A disc brake parks a joint of a lifting arm. Its caliper floats, so that one cylinder clamps both faces.

Datum: the disc's rim at mid-thickness; x points away from the disc's centre, z toward the bracket.
- Disc: 9.3 mm thick, 230 or 360 mm across.
- Linings: 26 mm round, 5 mm thick, centred at x = −14. One is glued into this part; the other rides on a 26 mm round holder pushed by the cylinder.
- Cylinder: 65.5 mm square face at z = 39, four M6 screws on a 46.5 mm square about the linings' axis, 2,700 N.
- Bracket face at z = 42. Two 10 mm guide screws stand on it at x = 32, y = ±22, with heads at z = 2. A 13 mm spring, 15 mm long, surrounds each.
- Fixed blocks at y = ±33.1 take the 2,160 N of drag; the guides must not.
- Float: 3 mm. Make 180 a year.

The part must bridge the disc, slide on two guides and pass its drag to the side blocks. I mill it from 6061-T6, since bores, slots and flanks must agree and 180 a year won't pay for a die. It is anodised black.

The body is 66 mm wide, which leaves 0.1 mm to each block. The guide holes are slots, 10.8 mm along the rim and 10.2 across, so the flanks touch the blocks before the screws take any drag.

The clamping force opens the C. Its 12 mm web, 23 mm from the linings' axis, sees 62 N·m and 2,700 N of pull, about 43 MPa.

One 26.2 mm bore runs through the front jaw and 1 mm into the back one. It guides the holder and seats the glued lining in a single setting. Pockets 12 mm deep take the springs, which draw the back lining off the disc.

The part in CadQuery (millimetres):

```python
"""Caliper body."""

import cadquery as cq

G18, G14, G12 = 9.73, 13.16, 20.96  # ISO 228 pipe threads G1/8, G1/4, G1/2
PITCH = {4: 0.7, 5: 0.8, 6: 1, 8: 1.25, 10: 1.5, 12: 1.75, 16: 2, G18: 0.907, G14: 1.337, G12: 1.814}
CORE = {4: 3.3, 5: 4.2, 6: 5, 8: 6.8, 10: 8.5, 12: 10.2, 16: 14, G18: 8.8, G14: 11.8, G12: 19}
JAW_IN, JAW_TIP, JAW_OUT, JAW_LUG, JAW_W, JAW_THROAT, JAW_GAP, JAW_BACK, JAW_LUG_Z = -44, -32, 15, 43, 66, 3, 10, 23, 2
LINING_D = 26
LINING_X = -14
LINING_SUNK = 1
GUIDE_SLOT = (10.2, 10.8, 4.8)
GUIDE_L = 40
GUIDE_X = 32
GUIDE_Y = 22
FLOAT = 3
SPRING_D = 13
SPRING_L = 15
BRACKET_Z = JAW_LUG_Z + GUIDE_L
JAW_TOP = BRACKET_Z - FLOAT
RAM_HOLES = 46.5
RAM_SCREWS = [(LINING_X + i * RAM_HOLES / 2, j * RAM_HOLES / 2) for i in (-1, 1) for j in (-1, 1)]
GUIDES = [(GUIDE_X, -GUIDE_Y), (GUIDE_X, GUIDE_Y)]


def tapped(part, places, d, depth):
    """Blind threads into the top face at these places, along -z, drilled three pitches deeper."""
    top = part.faces(">Z").workplane(origin=(0, 0, 0))
    return top.pushPoints(places).cboreHole(CORE[d], d, depth, depth + 3 * PITCH[d])


def drilled(part, places, d, depth):
    return part.faces(">Z").workplane(origin=(0, 0, 0)).pushPoints(places).hole(d, depth)


body = (
    cq.Workplane("XZ")
    .polyline([(JAW_TIP, -JAW_BACK), (JAW_OUT, -JAW_BACK), (JAW_OUT, JAW_LUG_Z), (JAW_LUG, JAW_LUG_Z), (JAW_LUG, JAW_TOP), (JAW_IN, JAW_TOP),
               (JAW_IN, JAW_GAP), (JAW_THROAT, JAW_GAP), (JAW_THROAT, -JAW_GAP), (JAW_TIP, -JAW_GAP)])
    .close()
    .extrude(JAW_W / 2, both=True)
)
body = drilled(body, [(LINING_X, 0)], LINING_D + 0.2, JAW_TOP + JAW_GAP + LINING_SUNK)

slot_x, slot_y, slot_r = GUIDE_SLOT
slots = (
    cq.Workplane("XY", origin=(0, 0, JAW_LUG_Z))
    .pushPoints(GUIDES)
    .rect(slot_x, slot_y)
    .extrude(GUIDE_L)
    .edges("|Z")
    .fillet(slot_r)
)
body = body.cut(slots)
body = drilled(body, GUIDES, SPRING_D + 1, SPRING_L - FLOAT)
body = tapped(body, RAM_SCREWS, 6, 13)

result = body
```
